- Covers a rover's electronics box and carries its load; it must lift off by hand.
- Datum: robot centre, x right, y rearward, in mm.
- Box rim, flat: inner edge x ±114, y -57 to 133.5, rear corners cut at x + y = 205. Outer edge x ±136, y -66 to 144, cut at 218.
- M5 studs at (±58, -52) and (±58, 62) stand 32 above the rim, each in a column level with it.
- Two clamped bars, 144 long, lie across the studs.
- A 2.5 kg brick lies between them, y -40 to 52.
- Two cables come down at (±2.5, -46.5) to sockets below (0, 34) and (13, 34), plugged in by hand from above.
- A battery is taped on at (-98, 93), turned 45 degrees.
- One needed.

The lid must be flat on both faces, for the rim below and for bars, brick and battery above. That suits a PETG plate printed on its underside.

It overlaps the rim's inner edge by 7 mm at the front and sides and follows the cut corners. The columns support it 114 mm apart. With 25 N midway, and only the 76 mm of width beside the opening counted, a solid 6 mm section sees 25 x 114 / 4 / 456 = 1.6 MPa.

The opening is 40 x 62 mm, over the two sockets, with room for fingers. A 12 mm slot runs forward from it to where the cables come down, so they needn't pass over the brick's place.

Tall studs make a close-fitting lid jam when it tilts, so the holes are 7.5 mm. A 3 mm bevel, 50 mm long, under each side edge gives the fingers a hold. There is also one spare 4 mm hole.

The part in build123d (millimetres):

```python
"""Lid."""

import math
from build123d import *

LID, LID_T, LID_R, LID_EDGE = (121, -64, 143, 217), 6, 7, 2.5
OPENING, OPENING_Y, OPENING_R = (40, 62), 16, 10
LID_HOLE = 7.5  # wide enough that the lid can't cock on its studs
LIFT_Y, LIFT_L, LIFT_CUT = 35, 50, 3  # finger lifts under both side edges, level with the lid's centre of mass
SPARE_HOLE, SPARE_D = (29, 93), 4
STUD_X, STUD_FRONT, STUD_REAR = 58, -52, 62
STUDS = [(-STUD_X, STUD_FRONT), (STUD_X, STUD_FRONT), (STUD_X, STUD_REAR), (-STUD_X, STUD_REAR)]
CHANNEL_W = 12
CHANNEL_Y = -51


def outline(sizes, grow, radius, z):
    """The plan of the lid at height z, grown all round."""
    half, front, back, cut = sizes[0] + grow, sizes[1] - grow, sizes[2] + grow, sizes[3] + grow * math.sqrt(2)
    with BuildSketch(Plane.XY.offset(z)) as sketch:
        plan = Polygon((-half, front), (half, front), (half, cut - half), (cut - back, back), (back - cut, back), (-half, cut - half), align=None)
        fillet(plan.vertices(), radius)
    return sketch.sketch


with BuildPart() as lid:
    extrude(outline(LID, 0, LID_R, 0), LID_T)
    with BuildSketch():
        with Locations((0, OPENING_Y)):
            RectangleRounded(*OPENING, OPENING_R)
    extrude(amount=LID_T, mode=Mode.SUBTRACT)
    fillet(lid.edges().group_by(Axis.Z)[-1], LID_EDGE)
    with BuildSketch():  # the opening runs on to where the two cables come down
        with Locations((0, CHANNEL_Y)):
            RectangleRounded(CHANNEL_W, OPENING_Y - CHANNEL_Y, CHANNEL_W / 4, align=(Align.CENTER, Align.MIN))
    extrude(amount=LID_T, mode=Mode.SUBTRACT)
    with BuildSketch(Plane.XZ.offset(-LIFT_Y)):
        Polygon((LID[0] - LIFT_CUT, 0), (LID[0], 0), (LID[0], LIFT_CUT), align=None)
        mirror(about=Plane.YZ)
    extrude(amount=LIFT_L / 2, both=True, mode=Mode.SUBTRACT)
    with Locations(*STUDS):
        Hole(LID_HOLE / 2)
    with Locations(SPARE_HOLE):
        Hole(SPARE_D / 2)

result = lid.part
```
